- Carries the torque of a robot joint from its reducer to the next link: 200 N·m at peak, and as much in bending, at 25 rpm.
- Datum: the face that the link's spigot meets, z = 0, positive toward the reducer.
- Link: spigot Ø104, 11.2 long, with sixteen threads M4 round it at z = −5.8; O-ring at its root; a Ø4 dowel stands 4 out at radius 48, 33.75°. The spigot is hollow, Ø88.
- Reducer: output ring Ø85, face at z = 7, sixteen M4 on Ø77.
- Fixed screw heads of the housing: Ø7 on Ø102, from z = 8 upward.
- Housing: bore Ø112 from z = −1; a seal lip runs on Ø106 between z = 3 and 7.
- A cable tube of Ø21.05 is pressed into the centre, 7 deep.
- The link must come off without opening the joint. 1,800 a year.

The fixed screw heads leave little height: anything wider than Ø95 must end below z = 8. So the flange is a disc 7 mm thick, with a low hub of Ø91 that centres the reducer's ring inside the circle of heads.

Sixteen M4 on Ø77 drive it, each passing on 200 / (16 × 0.0385) = 325 N by friction. Their heads lie inside the hollow spigot.

Toward the link a sleeve with 5.2 mm of wall goes over the spigot. It takes sixteen countersunk M4 from outside, so the link comes off while the joint stays closed. The mouth is chamfered to squeeze the O-ring.

I make it of C45, turned and blackened. The seal can then run on the steel itself, finished to Ra 0.4, where aluminium would need a hard coat. The price is weight: about 0.6 kg against 0.2.

The model, in build123d:

```python
"""Large output flange. Here z counts from the axis of the port on the joint's own housing, so the face that the link's spigot meets, z = 0 in the brief, lies at z = -59."""

import math
from build123d import *

UPPER_ARM_OFFSET = 140.5  # from the base axis, sideways
WRIST_OFFSET = 102.5  # from each wrist axis to the next
CLEARANCE = {2: 2.4, 3: 3.4, 4: 4.5, 8: 9}
COUNTERSINK = {3: 6.4, 4: 8.6}
TUBE_GLUE_GAP = 0.02  # of a cable tube in its bearing
BEARING_GRIP = 0.01  # a seat is this much larger than its inner ring
OUTER_RING_GRIP = 0.02  # a seat is this much smaller than the outer ring pressed into it
END_PLAY = 0.1  # of the bearing that locates a motor shaft
DOWEL_PLAY = 0.1
EDGE = 0.5  # lead-in chamfer
SEAM = 0.2  # between a sleeve and the shoulder that it covers
GLAND = 2.05
BOARD_THICKNESS = 1.6
PLATE_THICKNESS = 4.76
ENCODER_HUB = 5.2
DIAPHRAGM, DIAPHRAGM_ROOM = 0.4, 0.9  # of a flexspline, and the gap in which it flexes
BEND_RATIO = 3.1  # of a cable's bend radius to its diameter


def around(count, start=0):
    return [start + 360 * k / count for k in range(count)]


def tan(degrees):
    return math.tan(math.radians(degrees))


class Joint:
    """The sizes of a joint module, large then small. Its z runs along the axis toward the cap, from the axis of the port, which points along x."""

    def __init__(self, name):
        def pick(large, small):
            return large if name == "Large" else small

        self.name = name
        self.ratio, self.rated, self.peak, self.speed = pick((121, 130, 200, 150), (101, 13.5, 34, 180))
        self.screw = pick(4, 3)  # carries the joint's load
        self.light_screw = pick(3, 2)  # holds the motor and brake together
        self.dowel = pick(4, 3)

        # Housing
        self.barrel_d = pick(117, 75.6)
        self.waist_d = pick(119, 74.4)  # a bead on the large one, a step down on the small one
        self.port_d = pick(116, 74)
        self.housing_end = pick(-60, -43)
        self.rim = pick(47.5, 29.6)  # where the slanted rim crosses the axis
        self.shoulder = pick(70.3, 49.8)
        self.mark_x = pick(66, 46)
        self.port_wall = pick(4, 3.2)
        self.port_ring = pick(62.5, 42)  # inner face of the port's end ring
        self.port_bore_end = pick(61.5, 39)
        self.port_floor = pick(-36, -25)
        self.bore_d = pick(110.4, 70.4)
        self.lip_d = pick(93, 56)
        self.lip = pick(-47, -33)  # the face that the reducer screws bear on

        # Spigot of every port, and the output flange that fits over it
        self.spigot_d, self.spigot_bore = pick((104, 88), (64, 51))
        self.spigot_end = pick(81.5, 60.5)
        self.spigot_length = self.spigot_end - self.shoulder
        self.seam_ring_d = self.spigot_d - 0.5
        self.spigot_dowel_r, self.spigot_dowel_angle = pick((48, 33.75), (29, 22.5))
        self.spigot_dowel_length, self.spigot_dowel_depth = pick((10, 6), (8, 5))
        self.flange_face = self.spigot_end - pick(UPPER_ARM_OFFSET, WRIST_OFFSET)
        self.sleeve_d = pick(114.4, 71.6)
        self.sleeve_end = self.flange_face - self.spigot_length + SEAM
        self.sleeve_top = self.housing_end - 0.5
        self.output_seal = pick((106, 112, 4), (66, 71, 3))  # sits in the housing, and its lip runs on the flange: bore, outside, width
        self.flange_d = self.output_seal[1] - 0.8
        self.flange_rim = pick(-52, -37)
        self.flange_step = self.flange_rim - self.output_seal[2] - 0.4
        self.flange_dowel_depth = self.spigot_dowel_length - self.spigot_dowel_depth + 0.5
        self.hub_d, self.hub_top = pick((91, -49.5), (53.5, -34))
        self.radial_angles = pick(around(16), [a + 6 * (a == 180) for a in around(8)])  # one is offset, so that the forearm tube fits one way only
        self.radial_from_shoulder = pick(5.4, 4.7)
        self.radial_z = self.sleeve_end - SEAM + self.radial_from_shoulder
        self.radial_length = pick(12, 10)  # tightened to 3 or 1.8 kN, they clamp sleeve to spigot, and friction carries the peak torque
        self.band_d, self.band_width = pick((118, 9.6), (74.6, 9.1))

        # Strain wave reducer of the hat type with its crossed roller bearing, size 25 or 14
        self.reducer_d, self.race_d, self.spline_d = pick((110, 89, 85), (70, 54, 50))
        self.flex_bore, self.flex_d = pick((61.3, 62.3), (35.4, 36.1))
        self.spline_face, self.spline_back = pick((-52, -42), (-36, -30))
        self.ring_face, self.ring_back, self.brim_back = pick((-41, -19.5, -16.5), (-29, -15.5, -13))
        self.brim_bore = pick(90, 56)
        self.pilot_face = self.ring_back + DIAPHRAGM + DIAPHRAGM_ROOM
        self.spline_ring_d, self.brim_ring_d, self.face_cord = pick((66, 92, 1.5), (37.5, 57.5, 0.8))  # O-rings in the reducer's two faces
        self.fixing_circle, self.fixing_angles, self.fixing_length = pick((102, around(12, 15), 40), (64, around(8, 22.5), 25))
        self.output_circle, self.output_angles, self.output_length = pick((77, around(16), 25), (44, around(8), 16))
        self.clock_angle, self.clock_length = 180, pick(40, 24)  # one dowel through carrier, reducer and housing
        self.cam_circle, self.cam_angles, self.cam_length, self.cam_web = pick((29.5, around(4, 45), 10, 4), (21.5, around(4, 45), 10, 5))
        self.cam_hub_d, self.cam_hub = pick(40, 28), 3
        self.well_d, self.well_floor = 26.5, self.spline_face - pick(0, 1.5)  # the small cam is too slim to be counterbored, so its screw heads run in a well in the flange

        # Frameless motor, its carrier and its shaft
        self.stator_d, self.stator_bore, self.rotor_d, self.rotor_bore = pick((80, 50, 49, 37), (50, 33, 32.3, 26.5))
        self.stack_start, self.stack_end, self.winding = pick((-5, 15, 4.5), (-4, 6, 4))
        self.slots, self.poles = pick((18, 16), (12, 10))
        self.key_angle, self.key_depth, self.key_length = 180, pick(1, 0.8), pick(6, 4)  # a set screw keys the stator, and backs up its bond
        self.key_z = (self.stack_start + self.stack_end) / 2
        self.winding_d = pick(76, 47.6)
        self.carrier_d, self.carrier_flange, self.carrier_floor, self.carrier_end = pick((92, -7, -11, 23), (58, -7.5, -9, 13))
        self.bearing = pick((35, 47, 7), (25, 32, 4))  # 6807, 6705: bore, outside, width
        self.bearing_lip_d = pick(43.5, 30)
        self.seal = pick((40, 50, 5), (28, 35, 4))  # behind the front bearing, on the shaft's collar
        self.seal_z = self.carrier_floor - self.seal[2]
        self.bearing_seat_d = self.bearing[0] + BEARING_GRIP  # the bearings have C3 clearance, for this fit and the warm shaft
        self.front_bearing = self.spline_back + self.cam_hub  # next to the cam, which it centres; it floats under the wave washer
        self.front_shoulder = self.front_bearing + self.bearing[2]
        self.snout_d, self.snout_end = pick(54, 34.4), self.front_bearing - 0.5
        self.washer_strip, self.washer_free, self.washer_room = pick(((2.5, 0.5), 3.1, 1.8), ((1.5, 0.35), 2.3, 1.5))  # presses with 115 or 46 N
        self.shaft_bore, self.shoulder_d = pick((22, 38), (16, 27))
        self.collar_start = self.front_shoulder + 2
        self.tube_seal = pick((20, 24, 3), (15, 18, 2.4))  # lies in the shaft's nose behind the cam, and its lip runs on the cable tube
        self.brake_seat_d, self.brake_flat, self.encoder_seat_d = pick((30, 1, 28), (22, 0.7, 20))
        self.clip_root_d, self.clip_groove, self.clip_d = pick((28.6, 1.3, 33.4), (21, 0.9, 24.6))  # retains the brake's hub and the rear bearing

        # End plate, brake, encoders and board, one above the other
        self.plate_d, self.plate_top = pick((106, 28), (67, 17))
        self.brake_hub = self.plate_top - END_PLAY
        self.rear_bearing = self.brake_hub - self.bearing[2]  # takes the wave generator's thrust both ways, between the plate's lip and the brake
        self.seat_end = self.brake_hub - 0.2
        self.plate_flat = self.carrier_d / 2 - 1  # lets the trunk cable pass
        self.plate_circle, self.plate_angles, self.plate_screw_length = pick((86, around(6, 30), 10), (54, around(6, 30), 8))
        self.plate_dowel_angle, self.plate_dowel_length = 240, pick(10, 8)
        self.plate_dowel_room = pick(4, 3)  # a blind hole in the end plate, which shuts the dowel in
        self.motor_lead_r, self.motor_lead_d, self.lead_slot = pick((35.8, 4.5, 7), (23.2, 2.8, 5))
        self.brake_d, self.brake_top, self.brake_disc_d = pick((66, 44, 52), (43, 28, 33))
        self.brake_circle, self.brake_angles, self.brake_screw_length = pick((58, around(3), 20), (38, around(3), 12))
        self.brake_hub_d, self.brake_hub_top = pick((38, 35), (28, 23))
        self.brake_lead, self.lever_angle, self.lever_width = pick((160, 180, 6), (235, 150, 4))
        self.shaft_end = self.brake_top + ENCODER_HUB
        self.encoder_d = pick(50, 33)
        self.pillar_r, self.pillar_angles = pick((48, around(4, 45)), (30.5, around(3, 60)))
        self.ear_angles = self.pillar_angles[:: pick(2, 1)]
        self.pillar, self.spacer, self.post = pick(((25, 5, 8), (8, 10, 6), (14, 6, 10)), ((17, 4, 8), (7, 10, 5), (8, 5, 7)))  # body, stud, tapped depth
        self.arm_width = pick(10, 8)
        self.pin_length, pin_turn = pick((35, 11), (26, 14))  # two dowels set the encoder plate to the end plate
        self.pin_angles = [self.pillar_angles[0] + pin_turn, self.pillar_angles[-1] - pin_turn]
        self.peg_circle, self.peg_angles = self.encoder_d - 6, around(2, 90)
        self.spider = self.plate_top + self.pillar[0]
        self.spider_top = self.spider + PLATE_THICKNESS
        self.board = self.spider_top + self.spacer[0]
        self.board_top = self.board + BOARD_THICKNESS
        self.post_top = self.board_top + self.post[0]
        self.board_d, self.board_bore = pick((106, 26), (69, 18))
        self.tube_bore, self.tube_foot_d, self.tube_collar_d = pick((18, 21, 22.225), (13, 15, 15.875))  # the trunk cable's plug passes through
        self.tube_bearing = pick((20, 27, 4), (15, 21, 4))  # 6704, 6702: pressed into the encoder plate, and bonded on the tube
        self.tube_d, self.tube_bearing_seat_d = self.tube_bearing[0] - TUBE_GLUE_GAP, self.tube_bearing[1] - OUTER_RING_GRIP
        self.tube_bearing_z = self.spider_top - self.tube_bearing[2]
        self.tube_end = self.spider_top + ENCODER_HUB
        self.trunk_plug = pick((15.65, 7.4, 17), (12.65, 7.4, 17))  # Molex Micro-Fit+, 8 or 6 poles
        self.trunk_pegs, self.trunk_peg_pitch = pick((2, 4.7), (1, 0))
        self.trunk_d = pick(6, 4.5)
        self.trunk_bend = BEND_RATIO * self.trunk_d
        self.bend_depth = self.trunk_bend - self.trunk_plug[1] / 2  # of the bend's centre, under the board's top
        self.trunk_run, self.tie_tilt = pick((10, 0), (3, 26))  # straight from the bend to the plug; the small tie sits so far round the bend
        self.tie_x = self.trunk_bend - self.bend_depth * tan(self.tie_tilt)
        self.plug_x = self.trunk_bend + self.trunk_run
        self.tube_offset, self.tube_lead = pick((0, 294), (3.25, 320.5))  # how far the tube's trunk rises behind the axis, and its heading on the board
        self.riser_r, self.riser_angle, self.port_lead = pick((50.5, -13, 137), (32.2, -17, 132))  # where the port's trunk rises, and its heading
        self.notch_width, self.notch_end = pick((8, 14.2), (5.5, 8.5))
        self.edge_plug_r, self.thermistor_plug_r = pick((45, 49), (27.5, 29.8))
        self.encoder_lead_turn = pick(0, -19)  # the output encoder's lead leaves so far beside its socket, to have room for its loop

        # Cap
        self.cap_top = pick(86, 61)
        self.cap_d, self.cap_lip_d = pick((116, 121.4), (75.2, 80.8))  # below the top edge, and at the lip
        self.cap_edge = pick(7, 4)
        self.cap_wall = pick(2.7, 2.1)
        self.button_length = pick(10, 8)
        self.cap_lip_height, self.cap_overlap = pick((6.5, 3), (6, 3))
        self.recess_d, self.recess_depth = pick((11, 2.2), (7.5, 3.5))


LARGE = Joint("Large")


def circle_of(d, angles, z, down=False):
    """Places on a pitch circle; their z points up, or down."""
    return [Rot(0, 0, a) * Pos(d / 2, 0, z) * Rot(180 * down, 0, 0) for a in angles]


def radially(r, angles, z):
    """Places on a cylinder; their z points outward."""
    return [Rot(0, 0, a) * Pos(r, 0, z) * Rot(0, 90, 0) for a in angles]


def stepped(start, *steps, bore=False, edge=EDGE):
    """The (r, z) outline of a stepped shaft or bore; each step is (diameter, z at which it ends). Outer corners are chamfered."""
    out, points = -1 if bore else 1, []
    for k, (d, end) in enumerate(steps):
        r, ends = d / 2, []
        for other in (k - 1, k + 1):
            rise = out * (d - steps[other][0]) / 2 if 0 <= other < len(steps) else math.inf
            ends.append(max(0, min(edge, rise if rise < 0.35 else round(rise / 3, 1))))
        points += [(r - out * ends[0], start), (r, start + ends[0]), (r, end - ends[1]), (r - out * ends[1], end)]
        start = end
    return list(dict.fromkeys((round(r, 4), round(z, 4)) for r, z in points))


def with_gland(bore, size, far_end=False):
    """A bore whose mouth has the chamfer for a spigot's O-ring."""
    r, start, end = bore[1][0], bore[0][1], bore[-1][1]
    return [*bore[:-2], (r, end - size), (r + size, end)] if far_end else [(r + size, start), (r, start + size), *bore[2:]]


def half_section(outside, inside=()):
    """The sketch that is revolved about z; without an inside it reaches the axis."""
    inside = list(inside) or [(0, outside[0][1]), (0, outside[-1][1])]
    with BuildSketch(Plane.XZ) as section:
        with BuildLine():
            Polyline(*dict.fromkeys([*outside, *inside[::-1]]), close=True)
        make_face()
    return section.sketch


ON_TOP = (Align.CENTER, Align.CENTER, Align.MIN)


def output_flange_outlines(j):
    well = [(j.well_d, j.spline_face)] * (j.well_floor < j.spline_face)
    return (stepped(j.sleeve_end, (j.sleeve_d, j.sleeve_top), (j.flange_d, j.flange_step), (j.output_seal[0], j.flange_rim), (j.hub_d, j.hub_top)),
            with_gland(stepped(j.sleeve_end, (j.spigot_d, j.flange_face), (j.tube_foot_d, j.well_floor), *well, (j.spline_d, j.hub_top), bore=True), GLAND - SEAM))


j = LARGE

with BuildPart() as flange:
    revolve(half_section(*output_flange_outlines(j)), Axis.Z)
    with Locations(*circle_of(j.output_circle, j.output_angles, j.spline_face)):
        Hole(CLEARANCE[j.screw] / 2, j.spline_face - j.flange_face)
    with Locations(*circle_of(2 * j.spigot_dowel_r, [j.spigot_dowel_angle], j.flange_face)):
        Cylinder((j.dowel + DOWEL_PLAY) / 2, j.flange_dowel_depth, align=ON_TOP, mode=Mode.SUBTRACT)
    with Locations(*radially(j.sleeve_d / 2, j.radial_angles, j.radial_z)):
        CounterSinkHole(CLEARANCE[j.screw] / 2, COUNTERSINK[j.screw] / 2, (j.sleeve_d - j.spigot_d) / 2 + 1, 90)

result = flange.part
```
